A rotary DC disconnector in a solar inverter closes each pole by joining two fixed knives. Two of these bridges face each other across the knives' middle plane and pinch them. We need 360,000 a year.

- Knives: 0.8 thick, 5 wide, reaching in from opposite sides to 33.5 from the switch's axis. The bridges touch them at radius 36.
- Carry 13 A through each pole, and 16.25 A when a string is shorted, shared by the two bridges.
- Press on each knife face with 2 to 3 N. All 24 contact points, greased to a friction of 0.2, turn against a spring that gives only 0.6 N m.
- Slide sideways on and off the knives through 45 degrees.
- Sit in an insulating rotor with a 12 mm hub, a round seat of 20 and straight beds 5.7 wide. The beds back the bridge 1.2 from the middle plane out to radius 26; beyond that they are 0.4 deeper.

The bridge is both conductor and spring, so I stamp it from hardened beryllium copper strip and plate it with silver.

Two arms of 5.5 x 0.5 carry 13/(2 × 2.75) = 2.4 A/mm². Round the 12.2 bore, the 19 mm ring leaves 6.8 of width, more than an arm has.

An embossed boss, 0.7 high, meets the opposite bridge's boss and sets the strips 1.4 apart. Dimples 0.55 high stop 0.15 short of the middle plane. A knife's face lies at 0.4, so each dimple is pushed back by 0.25.

The arm pivots on the bed's edge, with 17.8 mm inside it, back to the boss. It tilts as it bends, so a flat-topped dimple, 2.4 across, would touch at its inner edge, 8.8 outside the pivot. With E = 130 GPa the force would be 12EI × 0.25/(8.8² × (35.2 + 53.4)) = 3.3 N, which is 0.3 too much.

So I dome the dimples' tops to a radius of 5. The arm tilts by 0.031, and they touch 5 × 0.031 = 0.15 inside their middle, 9.85 outside the pivot. The force is 12EI × 0.25/(9.85² × (39.4 + 53.4)) = 2.5 N. Friction is then 24 × 2.5 × 0.2 × 0.0358 = 0.43 N m, below the spring's 0.6.

The dimples' 45 degree flanks let the knife's edge lift them by the first 0.05, and their domes by the other 0.2.

CAD program (CadQuery, mm):

```python
"""Contact bridge. Two of them lie boss to boss, and pinch both knives between their dimples; knives and dimples are wiped with contact grease. The strip's back is z = 0, and the knives' middle plane is z = 1.2"""

import cadquery as cq

SIDES = (-1, 1)


def both(*points):
    """The points on the left and on the right."""
    return [(side * x, z) for side in SIDES for x, z in points]


SWITCH_PLAY = 0.2
HUB = 12
CONTACT_R = 36
CONTACTS = both((CONTACT_R, 0))  # in on the right and out on the left
BRIDGE_T, BRIDGE_ARM, BRIDGE_RING, BRIDGE_BOSS, BRIDGE_DIMPLE = 0.5, 5.5, 19, (15, 0.7), (2.4, 0.55)  # each dimple is pressed back by 0.25
BRIDGE_DOME = 5  # radius of the dimples' tops, which touch near their middle though the arm tilts


bridge = (
    cq.Workplane("XY")
    .circle(BRIDGE_RING / 2)
    .extrude(BRIDGE_T)
    .union(cq.Workplane("XY").slot2D(2 * CONTACT_R + BRIDGE_ARM, BRIDGE_ARM).extrude(BRIDGE_T))
    .edges("|Z")
    .filter(lambda e: abs(e.Center().x) < BRIDGE_RING)
    .fillet(1)
)

for places, (d, height) in (([(0, 0)], BRIDGE_BOSS), (CONTACTS, BRIDGE_DIMPLE)):
    cone = cq.Solid.makeCone(d / 2 + height, d / 2, height)
    if places is CONTACTS:
        cone = cone.intersect(cq.Solid.makeSphere(BRIDGE_DOME, cq.Vector(0, 0, height - BRIDGE_DOME)))
    for x, y in places:
        bridge = bridge.union(cq.Workplane(obj=cone).translate((x, y, BRIDGE_T)))
        bridge = bridge.cut(cq.Workplane(obj=cone).translate((x, y, 0)))

hole = cq.Workplane("XY").circle((HUB + SWITCH_PLAY) / 2).extrude(BRIDGE_T + BRIDGE_BOSS[1], both=True)

result = bridge.cut(hole)
```
